Design the lid of a motor's switch box. It carries the toggle switch, fuse holder and cord gland, and keeps conducting copper dust from 230 V parts.

- Datum: middle of the seam, z up.
- Box rim: 124 (x) by 123 (y), recessed beyond x = 38.5 within y = ±24.5. Its groove, 1.6 wide and 2.5 deep, runs 1.75 inside the outline; at the corners it passes inside the screws, 7.5 from the outline, and its bends have a radius of 2. It holds 2 mm sponge cord, to be squeezed by 35%.
- Screws: 2.9 x 25, at x = ±57.75, y = ±57.25, reaching 6.5 below the seam.
- Capacitors: 30 across, x = -8 to 52, y = ±43, z = 4. Foam pads 8 thick press them down, squeezed by about 30%.
- Toggle: M12 bush, on top between the capacitors.
- Gland: M16, 22 long outside, within the outline; lock nut 19 across flats.
- Fuse holder: 12 mm neck, 25 deep, opened from outside.
- 500 a year.

Two bays cover the capacitors, with a lower deck between them for the toggle. The cans' tops are at z = 19 and the bays' ceiling is at 24.5. That leaves 5.5 for the 8 mm pads, a squeeze of 31%. The deck's top is at 24.

The bays' outer walls stand upright to 6 above the seam and slope from there. Their outside then passes 18.2 from the cans' axes, and less 2.5 of wall and 15 of radius that leaves 0.7. A slope from 3 above the seam would miss the cans by only 0.06, so a can 0.2 over size would already touch and could hold the rims apart.

The deck stops at the recess, which is 23.5 deep and so shelters the 22 mm gland. The wall there is thickened to 4.4. The ceiling lies 0.5 above the lock nut's flat, so the nut can't turn while the gland is tightened. The fuse holder enters the end wall at x = -62, where about 29 mm stays free between its body and the capacitor.

A tongue 1 wide and 1.2 high leaves 1.3 of the groove's depth for the 2 mm cord, which gives the 35%. The bays' outer sides slope, so corner posts give the four screw heads level seats.

ABS V0 insulates and resists flame, and moulding gives the thin 2.5 wall. The gland and fuse holes lie across the mould's pull, so they are drilled afterwards and the mould needs no slides.

The model, in CadQuery:

```python
"""Switch lid."""

import math
import cadquery as cq

DRAFT = 1
LEAN = math.tan(math.radians(DRAFT))
BOX_L = 124
BOX_HALF = 61.5
LID_WALL, BOX_WALL = 2.5, 3.5                       # the box's wall has room for the seal's groove
BOX_CORNER, BOX_EDGE, BOX_RIM, BOX_CREASE = 4, 2, 1.2, 0.8      # radii: upright corners, long edges, ends, and where two forms meet
ROOM_EDGE, ROOM_RIM, PILLAR_ROOT = 1.2, 0.7, 1.2    # inside: long edges, ends, and beside the pillars
BAY_INNER, BAY_TOP = 24.5, 27
BAY_Y = (BOX_HALF + BAY_INNER) / 2
LID_SIDES = ((6, 6.5), (14, 10))                    # of a bay, outer and inner: upright height, and how far they then lean in; the outer one clears the can by 0.7
PAST_SEAM = 5                                       # how far a half's section is drawn beyond the seam
SEAL_TONGUE = (1, 1.2)                              # on the lid; it squeezes the cord by 35% when the rims meet
SEAL_CORNER, SEAL_BEND = 7.5, 2                     # the seal passes inside the screws, so far from the walls' outside
BOX_DECK, BOX_RECESS = 24, 38.5
ROOT_R = 0.6                                        # inside corners beside the gland's pad; the tongue's edges take a third of it
POST_W, POST_TOP, POST_SEAT = 8.5, 20.5, 18.5        # the screws' heads sit in the tops of the lid's corner posts
LID_HEAD, LID_HOLE, LID_NECK, LID_CORE = 5.8, 3.3, 2.2, 5      # in the lid's posts: recess, hole, its length, and the core under it
LID_PILLAR = SEAL_CORNER + LID_WALL - BOX_WALL / 2  # round the screws, inside, from the corner
BOX_POSTS = [(sx * (BOX_L - POST_W) / 2, sy * (BOX_HALF - POST_W / 2)) for sx in (-1, 1) for sy in (-1, 1)]
SWITCH_X = 12
SWITCH_HOLE = 12.2
FUSE_Y = 42
FUSE_Z = 12
FUSE_HOLE = 12.2
GLAND_Z = 11.5
GLAND_WALL, GLAND_PAD = 4.4, 26                     # the pad that it clamps: thick and wide
GLAND_HOLE = 16.2


def seams(body, *parts):
    """The body's edges where its parts meet, which none of the parts had."""
    old = cq.Compound.makeCompound([e for part in parts for e in part.edges().vals()])
    return [e for e in body.edges().vals()
            if cq.Vertex.makeVertex(*e.positionAt(0.4).toTuple()).distance(old) > 1e-3]


def bay_prisms(inset):
    """Both capacitor bays of the lid, or with an inset the room in them; they run on past the walls."""
    (outer, outer_in), (inner, inner_in) = LID_SIDES
    upright = [(BOX_HALF + PAST_SEAM * LEAN, -PAST_SEAM), (BOX_HALF - outer * LEAN, outer)]
    slope = [(BOX_HALF + (outer + PAST_SEAM) * outer_in / (BAY_TOP - outer), -PAST_SEAM)]
    bay = [*(upright if inset else slope), (BOX_HALF - outer_in, BAY_TOP), (BAY_INNER + inner_in, BAY_TOP),
           (BAY_INNER + inner * LEAN, inner), (BAY_INNER - PAST_SEAM * LEAN, -PAST_SEAM)]
    section = cq.Workplane("YZ", origin=(-BOX_L, 0, 0)).polyline(bay).close()
    if inset:
        section = section.offset2D(-inset, "intersection")
    return (
        section.extrude(2 * BOX_L)
        .edges("|X").filter(lambda e: e.Center().z > 0)
        .fillet(ROOM_EDGE if inset else BOX_EDGE)
        .mirror("XZ", union=True)
    )


def box_deck(inset):
    """What joins the bays. It ends at the gland's recess."""
    top, end, past = BOX_DECK - inset, BOX_RECESS - inset, inset - PAST_SEAM
    return (
        cq.Workplane("XZ", origin=(0, BAY_Y, 0))
        .polyline([(-BOX_L, past), (end - past * LEAN, past), (end - top * LEAN, top), (-BOX_L, top)]).close()
        .extrude(2 * BAY_Y)
        .faces(">Z").edges(">X").fillet(ROOM_EDGE)
    )


def lid_posts():
    """They stand out of the lid's sloping sides, and run on past its walls."""
    half = BOX_L / 2 - POST_W
    return (
        cq.Workplane("XZ", origin=(0, -BAY_Y, 0))
        .polyline([(half, -PAST_SEAM), (BOX_L, -PAST_SEAM), (BOX_L, POST_TOP),
                   (half + (POST_TOP + PAST_SEAM) * LEAN, POST_TOP)]).close()
        .extrude(BOX_HALF)
        .faces(">Z").edges("<X").fillet(BOX_EDGE)
        .mirror("YZ", union=True)
        .mirror("XZ", union=True)
    )


def box_walls():
    plan = cq.Sketch().rect(BOX_L, 2 * BOX_HALF).vertices().fillet(BOX_CORNER)
    return cq.Workplane("XY").placeSketch(plan).extrude(BAY_TOP + 1, taper=DRAFT)


def room_ends():
    """The end walls from inside, with the pillars round the screws."""
    plan = (
        cq.Sketch()
        .rect(BOX_L - 2 * LID_WALL, 2 * (BOX_HALF + LID_WALL))
        .rarray(BOX_L, 2 * BOX_HALF, 2, 2).rect(2 * LID_PILLAR, 2 * LID_PILLAR, mode="s")
        .reset()
        .vertices("not (>X or <X or >Y or <Y)").fillet(SEAL_BEND + LID_PILLAR - SEAL_CORNER)
        .reset()
        .vertices(">X or <X").fillet(PILLAR_ROOT)
        .reset()
    )
    return cq.Workplane("XY").placeSketch(plan).extrude(BAY_TOP + 1, taper=DRAFT)


def box_half(inset=0):
    """Outside of the lid, or with an inset the room in it."""
    walls = room_ends() if inset else box_walls()
    forms = [bay_prisms(inset), box_deck(inset)]
    if not inset:
        forms.append(lid_posts())
    half = forms[0]
    for form in forms[1:]:
        half = half.union(form)
    creases = [e for e in seams(half, *forms) if e.Center().z > 0 and abs(e.Center().x) < BOX_L - 1]
    half = half.newObject(creases).fillet(BOX_CREASE)

    closed = half.intersect(walls)
    rims = [e for e in seams(closed, half, walls) if e.Center().z > 0.1]
    return closed.newObject(rims).fillet(ROOM_RIM if inset else BOX_RIM)


def gland_pad():
    """The lid's wall is thicker at the gland."""
    pad = cq.Sketch().rect(2 * GLAND_WALL, GLAND_PAD).vertices().fillet(ROOM_EDGE)
    plane = cq.Plane(origin=(BOX_RECESS - BOX_DECK * LEAN, 0, BOX_DECK), xDir=(1, 0, 0), normal=(0, 0, -1))
    return cq.Workplane(plane).placeSketch(pad).extrude(BOX_DECK + 1, taper=DRAFT)


def box_shell():
    room, pad = box_half(LID_WALL), gland_pad()
    hollow = room.cut(pad)
    roots = [e for e in seams(hollow, room, pad) if e.Center().z > 0.1]
    hollow = hollow.newObject(roots).fillet(ROOT_R)
    return box_half().cut(hollow)


def seal_line():
    """One loop along the middle of the box's rim, round the gland's recess and inside the four screws."""
    inset = BOX_WALL / 2
    x, y = BOX_L / 2 - inset, BOX_HALF - inset
    corner_x, corner_y = BOX_L / 2 - SEAL_CORNER, BOX_HALF - SEAL_CORNER
    recess_x, recess_y = BOX_RECESS - inset, BAY_INNER + inset
    points = [
        (x, recess_y), (x, corner_y), (corner_x, corner_y), (corner_x, y),
        (-corner_x, y), (-corner_x, corner_y), (-x, corner_y),
        (-x, -corner_y), (-corner_x, -corner_y), (-corner_x, -y),
        (corner_x, -y), (corner_x, -corner_y), (x, -corner_y), (x, -recess_y),
        (recess_x, -recess_y), (recess_x, recess_y),
    ]
    line = cq.Wire.makePolygon([cq.Vector(px, py, 0) for px, py in points], close=True)
    return line.fillet2D(SEAL_BEND, line.Vertices())


def seal_rib(width, height, radius):
    """The lid's tongue; it hangs from the seam."""
    line = seal_line()
    rib = cq.Solid.extrudeLinear(line.offset2D(width / 2)[0], line.offset2D(-width / 2), cq.Vector(0, 0, -height))
    return cq.Workplane(obj=rib).faces("<Z").edges().fillet(radius)


GLAND_WAY = cq.Vector(math.cos(math.radians(DRAFT)), 0, math.sin(math.radians(DRAFT)))      # square to the drafted wall
GLAND_AT = cq.Vector(BOX_RECESS - GLAND_Z * LEAN, 0, GLAND_Z)
FUSE_WAY = cq.Vector(-GLAND_WAY.x, 0, GLAND_WAY.z)
FUSE_AT = cq.Vector(FUSE_Z * LEAN - BOX_L / 2, FUSE_Y, FUSE_Z)


def screw_hole():
    """Recess for the head, neck, and the core from below that leaves an even wall."""
    core_top = POST_SEAT - LID_NECK
    head = (LID_HEAD + 0.3) / 2
    return (
        cq.Workplane("XZ")
        .polyline([
            (0, 0), (LID_CORE / 2, 0),
            (LID_CORE / 2 - core_top * math.tan(math.radians(DRAFT / 2)), core_top),
            (LID_HOLE / 2, core_top), (LID_HOLE / 2, POST_SEAT),
            (head - (BAY_TOP - POST_SEAT) * LEAN, POST_SEAT), (head, BAY_TOP), (0, BAY_TOP),
        ]).close()
        .revolve(360, (0, 0, 0), (0, 1, 0))
    )


def lid_moulding():
    """The lid before it is drilled for the gland and the fuse holder."""
    lid = box_shell().union(seal_rib(*SEAL_TONGUE, ROOT_R / 3))
    hole = screw_hole()
    for x, y in BOX_POSTS:
        lid = lid.cut(hole.translate((x, y, 0)))
    switch = cq.Workplane("XY", origin=(SWITCH_X, 0, BOX_DECK)).circle(SWITCH_HOLE / 2).extrude(-LID_WALL)
    return lid.cut(switch)


gland = cq.Solid.makeCylinder(GLAND_HOLE / 2, 2 * GLAND_WALL, GLAND_AT, GLAND_WAY * -1)
fuse = cq.Solid.makeCylinder(FUSE_HOLE / 2, 2 * LID_WALL, FUSE_AT, FUSE_WAY * -1)

result = lid_moulding().cut(cq.Workplane(obj=gland)).cut(cq.Workplane(obj=fuse))
```
